Live terminals and contacts at the top of a 690 V fuse switch need a guard that stays on when the switch is opened. With x from the middle pole, y up from the fuses' middle and z forward from the busbars, the frame is 106 mm wide and has its front at z = 70. Its sides end at y = 80, but its floor, with its front at z = 28, runs on to y = 92.9, and the walls between the poles, at x = ±16.5, run on to y = 89.6. Up to y = 50 these walls also stand forward through the guard, where they are 1.9 mm thick. Its side walls, with inner faces near x = ±50.9, have 3.2 mm holes at y = 43, z = 29.8. A key shaft, 8.1 mm wide at its front, stands at x = -16.5, y = 60. Fuse blades 6 mm thick leave forward at x = -33, 0 and 33, up to y = 39.3, drawing arcs; three steel plates of 20 x 15 x 1 mm per pole, each notched 8 mm wide for the blade and barbed by 0.4 mm at both sides, must be held there, behind z = 82. A board panel rests at z = 32 above the guard. A seal wire passes at x = 43.5, y = 47.7, z = 105.3 and may pull 100 N; it lies in front of the switch's cover, which has an upright slot of 8.4 x 3.4 mm there for the guard's eye. A tongue behind the cover's handle ends at y = 88.5, with its back at z = 73. Yearly need: 60,000.

Two legs must flex at fitting and then hold 100 N, so the material is glass-filled PA6, injection moulded with two slides: one for the arc chutes and one for the seal's eye.

A 1.8 mm plate covers the contacts, with 7.4 mm slots for the blades, and a box that reaches up to y = 95 covers the lugs. The legs are 2.5 mm thick and about 38 mm long to their barbs, which enter the frame's holes by about 0.9 mm. The barbs have a ramp at the rear, for fitting, but none in front, so a pull on the seal does not cam them out; a screwdriver has to free them.

Each chute has three grooves 19.92 mm wide, a light press for the 20 mm plates, with windows in its side walls for barbs. Openings behind the plates turn the gas back into its own pole. Tabs 1.5 mm thick carry the panel at z = 32. The eye is 3 mm thick at its foot and tapers to 2.4 mm at its 2.8 mm hole.

The model, in build123d:

```python
"""Upper shield."""

from math import radians, tan
from build123d import *

DRAFT = 0.5
HALF_W, HALF_L = 53, 95
PITCH = 33
POLES = (-PITCH, 0, PITCH)
DIVIDER_X = PITCH / 2
CONTACT_Y = 1.75  # the contacts' middle lies this far above the link's, whose upper rear edge swings out to 31.5
BAR_PITCH = 60
CLAMPS = [(-DIVIDER_X, BAR_PITCH), (-20.5, 0), (DIVIDER_X, -BAR_PITCH)]
SHAFT_D = 8.8
BASE_Y = 80
BASE_BACK = 24
BASE_FRONT = 70
FLOOR_Z = 28
BAY_Y = 29.7
DIVIDER_END = 89.6
SNAP_Y = 43
SNAP_HOLE = 3.2
UPPER_SNAP = (SNAP_Y, FLOOR_Z + 1.8)
SHIELD_T, PANEL_Z = 1.8, 32  # a front panel rests 32 or 70 off the bars
SHIELD_BACK, SHIELD_X, SHIELD_PARTING = BASE_FRONT - SHIELD_T, 47.3, PANEL_Z - 1
UPPER_EDGE = BAY_Y + 0.3 + CONTACT_Y
ENTRY_W, BLADE_SLOT, SLOT_LEAD, SLOT_END = 22, 7.4, 1.2, 43
CHUTE_X, CHUTE_TO, CHUTE_TOP, VENT_FROM, VENT_TO = 8.7, 47.5, 80.5, 53, 58
PLATE_W = 20
PLATE_T = 1
PLATE_LEVELS = (71.4, 74, 76.6)
PLATE_BARB = [(PLATE_W / 2, -12.5), (PLATE_W / 2 + 0.4, -12.5), (PLATE_W / 2, -9.5)]
SEAL_X, SEAL_Y, SEAL_Z, SEAL_HOLE = 43.5, 47.7, 105.3, 2.8
LOCK_FACE = [(48.8, SHIELD_BACK), (50.7, FLOOR_Z + 0.2)]  # (x, z) of the outside of the upper shield's legs
LOCK_WIDTHS, LOCK_T, LOCK_D, LOCK_TIP = (4.3, 3.5), 2.5, SNAP_HOLE - 0.3, 51.8
TONGUE_Y = 88.5
CUT = Mode.SUBTRACT


def level(z):
    return Plane.XY.offset(z)


def side(x):
    return Plane.YZ.offset(x)


def across(y):
    """Sketches of (x, z); they extrude toward -Y."""
    return Plane.XZ.offset(-y)


def span(u0, u1, v0, v1, mode=Mode.ADD):
    with Locations(((u0 + u1) / 2, (v0 + v1) / 2)):
        Rectangle(abs(u1 - u0), abs(v1 - v0), mode=mode)


def block(x0, x1, y0, y1, z0, z1, taper=DRAFT, mode=Mode.ADD):
    """A rib or pocket that has these sizes at z0 and narrows toward z1."""
    with BuildSketch(level(z0)) as root:
        span(x0, x1, y0, y1)
    return extrude(root.sketch, z1 - z0, taper=taper, mode=mode)


def pegs(places, d, z0, z1, taper=DRAFT, mode=Mode.ADD):
    """Round bosses or holes of diameter d at z0 that narrow toward z1."""
    with BuildSketch(level(z0)) as root:
        with Locations(*places):
            Circle(d / 2)
    return extrude(root.sketch, z1 - z0, taper=taper, mode=mode)


def blade_slots(bottom, top):
    """A slot for each blade, with a lead-in at the top"""
    half = [(BLADE_SLOT / 2 - (top - bottom) * tan(radians(DRAFT)), bottom), (BLADE_SLOT / 2, top - SLOT_LEAD), (BLADE_SLOT / 2 + SLOT_LEAD, top)]
    with BuildPart() as slots:
        with BuildSketch(across(SLOT_END)), GridLocations(PITCH, 0, 3, 1):
            Polygon(*half, *[(-x, z) for x, z in reversed(half)])
        extrude(amount=SLOT_END)
    return slots.part


def lock_leg():
    """Holds the upper shield against a pull on the sealing eye: its barb has no ramp in front, and only a screwdriver beside the leg frees it"""
    y, z = UPPER_SNAP
    with BuildPart() as leg:
        with BuildSketch(side(LOCK_TIP)), Locations(UPPER_SNAP):
            Circle(LOCK_D / 2)
        extrude(amount=-LOCK_T)
        with BuildSketch(across(y)):
            Polygon((LOCK_TIP, z), (LOCK_TIP, z - 2), (LOCK_TIP - 1.4, z - 2))
        extrude(amount=LOCK_D, both=True, mode=CUT)
        for (x, height), width in zip(LOCK_FACE, LOCK_WIDTHS):
            with BuildSketch(level(height)):
                span(x - LOCK_T, x, y - width / 2, y + width / 2)
        loft(ruled=True)
        extrude(faces().sort_by(Axis.Z)[-1], SHIELD_T)
    return leg.part


def shield(edge, leg):
    """The plate over the jaws, the box over the cable lugs and the two legs"""
    slots = blade_slots(SHIELD_BACK, BASE_FRONT)
    with BuildPart() as shell:
        for z in (BASE_FRONT, BASE_BACK):
            block(-HALF_W, HALF_W, BASE_Y, HALF_L, SHIELD_PARTING, z)
        fillet(edges().group_by(Axis.Z)[-1].sort_by(Axis.Y)[1:], 0.6)
        block(1.5 - HALF_W, HALF_W - 1.5, 0, HALF_L - SHIELD_T, BASE_BACK, SHIELD_BACK, mode=CUT)
        block(-SHIELD_X, SHIELD_X, edge, BASE_Y + 1, SHIELD_BACK, BASE_FRONT, 0)
        block(DIVIDER_X - 1.3, DIVIDER_X + 1.3, 0, 50.5, SHIELD_BACK, BASE_FRONT, 0, CUT)
        block(DIVIDER_X - 0.9, DIVIDER_X + 0.9, DIVIDER_END + 0.3, HALF_L - 1, SHIELD_BACK, FLOOR_Z)
        add(slots, mode=CUT)
        # Screwdriver notch
        block(DIVIDER_X - 4, DIVIDER_X + 4, HALF_L - 5.2, HALF_L - 1, SHIELD_BACK, 65)
        block(DIVIDER_X - 2.5, DIVIDER_X + 2.5, HALF_L - 3.7, HALF_L + 1, BASE_FRONT, 66.5, mode=CUT)
        # Thin break-outs for the cables, between slits that vent the box
        for x in POLES[1:]:
            block(x - ENTRY_W / 2, x + ENTRY_W / 2, BASE_Y, HALF_L - 1.1, BASE_BACK, 54, mode=CUT)
            for slit in (x - ENTRY_W / 2, x + ENTRY_W / 2):
                block(slit - 0.8, slit + 0.8, BASE_Y, HALF_L + 1, BASE_BACK, 54, mode=CUT)
        add(leg)
        split(bisect_by=Plane.YZ)
        mirror(about=Plane.YZ)
        pegs(CLAMPS[:1], SHAFT_D - 0.4, SHIELD_BACK, BASE_FRONT, 0, CUT)  # sits on the key's shaft
    return shell.part


def chute_room():
    """The inside of an arc chute, grooved for the plates, with a duct behind them"""
    with BuildPart() as room:
        with BuildSketch(across(UPPER_EDGE)):
            span(-CHUTE_X, CHUTE_X, BASE_FRONT - 0.2, CHUTE_TOP - 1.6)
        extrude(amount=UPPER_EDGE - VENT_TO, taper=DRAFT)
        with BuildSketch(across(UPPER_EDGE)), Locations([(0, z + PLATE_T / 2) for z in PLATE_LEVELS]):
            Rectangle(PLATE_W - 0.08, PLATE_T)
        extrude(amount=UPPER_EDGE - CHUTE_TO)
    return room.part


def chute_vents():
    """They turn each pole's arc gas to the rear, into its own channel, which it leaves by the slits in the top"""
    with BuildPart() as vents:
        for x in POLES:
            block(x - CHUTE_X + 0.5, x + CHUTE_X - 0.5, VENT_FROM, VENT_TO - 0.2, SHIELD_BACK, BASE_FRONT + 0.5, 0)
    return vents.part


room, slots = chute_room(), blade_slots(PLATE_LEVELS[-1], CHUTE_TOP)
with BuildPart() as upper:
    add(shield(UPPER_EDGE, lock_leg()))
    block(-50, 50, TONGUE_Y + 0.8, TONGUE_Y + 2.8, BASE_FRONT, BASE_FRONT + 2, 5)
    # Tabs that carry the front panel
    with BuildSketch(level(PANEL_Z)):
        for x, width in ((0, 20.2), (DIVIDER_X, 9.2), (PITCH, 20.2), (47.7, 5.6)):
            with Locations((x, HALF_L + 2)):
                Trapezoid(width, 5, 80)
        fillet(vertices().group_by(Axis.Y)[-1], 1)
        mirror(about=Plane.YZ)
    extrude(amount=-1.5)
    # Sealing eye
    block(SEAL_X - 1.5, SEAL_X + 1.5, SEAL_Y - 3, SEAL_Y + 3, BASE_FRONT, SEAL_Z + 2.7)
    fillet(edges().group_by(Axis.Z)[-1].filter_by(Axis.X), 2)
    with BuildSketch(side(SEAL_X)), Locations((SEAL_Y, SEAL_Z)):
        Circle(SEAL_HOLE / 2)
    extrude(amount=2, both=True, mode=CUT)
    # Arc chutes, with windows for the plates' barbs
    for x in POLES:
        block(x - 11.8, x + 11.8, UPPER_EDGE, VENT_TO + 1.5, BASE_FRONT, CHUTE_TOP)
        for s in (-1, 1):
            block(x + s * 9.7, x + s * 13, CHUTE_TO + PLATE_BARB[0][1] - 0.35, CHUTE_TO + PLATE_BARB[2][1] + 0.2, CHUTE_TOP, PLATE_LEVELS[0] - 0.5, mode=CUT)
    with GridLocations(PITCH, 0, 3, 1):
        add(room, mode=CUT)
    add([slots, chute_vents()], mode=CUT)

result = upper.part
```
